- The plate on which a small robot arm stands, closing the top of a pedestal on a kitchen counter. 400 a year.
- Below: a stainless tube, 150 mm square with a 2 mm wall and 4 mm outer corners.
- Above, about the plate's centre: the arm's round foot, Ø142. It has four M6 screws on a 120 mm circle, reaching 8 mm below the foot.
- The arm must return to the same place after removal. Its foot has a hole and a radial slot for two Ø5 locating pins, opposite each other on a 128 mm circle, 7° anticlockwise from a screw as seen from above, 6 mm deep.
- A cable plug and the fingers that hold it pass up through the middle.
- Load: 107 N m of tilt at the arm's peak.
- Staff wipe the edges by hand.

A flat plate in 304 matches the tube, so the two can be welded all round and washed. I laser cut the outline and the middle hole, chamfer the hole's lower edge, and finish the rest after welding: facing, tapping and reaming in one set-up, so the heat cannot move the holes.

The tilt pulls a screw with at most 107 / 0.12 = 0.9 kN. The plate is 7 mm thick, which gives an M6 seven turns of thread and no loose nuts under the counter.

The screws point at the square's corners, well away from the tube's wall and its weld. The middle hole is Ø80, enough for plug and fingers, and leaves 17 mm of metal between its edge and each thread.

Two Ø4.98 holes hold the locating pins by a press fit. The top edges, round the hole as well, have a 0.4 mm chamfer for the hands that meet them. The hole's lower edge has the same chamfer: fingers coming up with the plug meet it first, and a sharp one can cut them. I cut this chamfer before the plate is welded to the tube, while the underside lies open.

CAD program (build123d, mm):

```python
"""Pedestal top."""

from build123d import *

PRESS = 0.02  # of steel pins in reamed holes
EDGE_BREAK = 0.4  # of cut edges that a hand meets
PEDESTAL_SIDE = 150
PEDESTAL_CORNER = 4
PEDESTAL_TOP, PEDESTAL_HOLE = 7, 80
BASE_PCD = 120
DOWEL_D = 5
DOWEL_PCD = 128
DOWEL_ANGLE = 7


def bolt_circle(pcd, count, z=0.0, start=0.0):
    return [Rot(0, 0, start + 360 * k / count) * Pos(pcd / 2, 0, z) for k in range(count)]


def dowel_places(z=0.0):
    return bolt_circle(DOWEL_PCD, 2, z, DOWEL_ANGLE)


with BuildPart() as plate:
    with BuildSketch():
        RectangleRounded(PEDESTAL_SIDE, PEDESTAL_SIDE, PEDESTAL_CORNER, rotation=45)
        Circle(PEDESTAL_HOLE / 2, mode=Mode.SUBTRACT)
    extrude(amount=PEDESTAL_TOP)
    chamfer(plate.edges().group_by(Axis.Z)[-1], EDGE_BREAK)
    chamfer(plate.edges().group_by(Axis.Z)[0].filter_by(lambda e: e.is_closed), EDGE_BREAK)  # the hole's lower edge, before welding
    with Locations(*bolt_circle(BASE_PCD, 4)):
        Hole(6 / 2)
    with Locations(*dowel_places()):
        Hole((DOWEL_D - PRESS) / 2)

result = plate.part
```
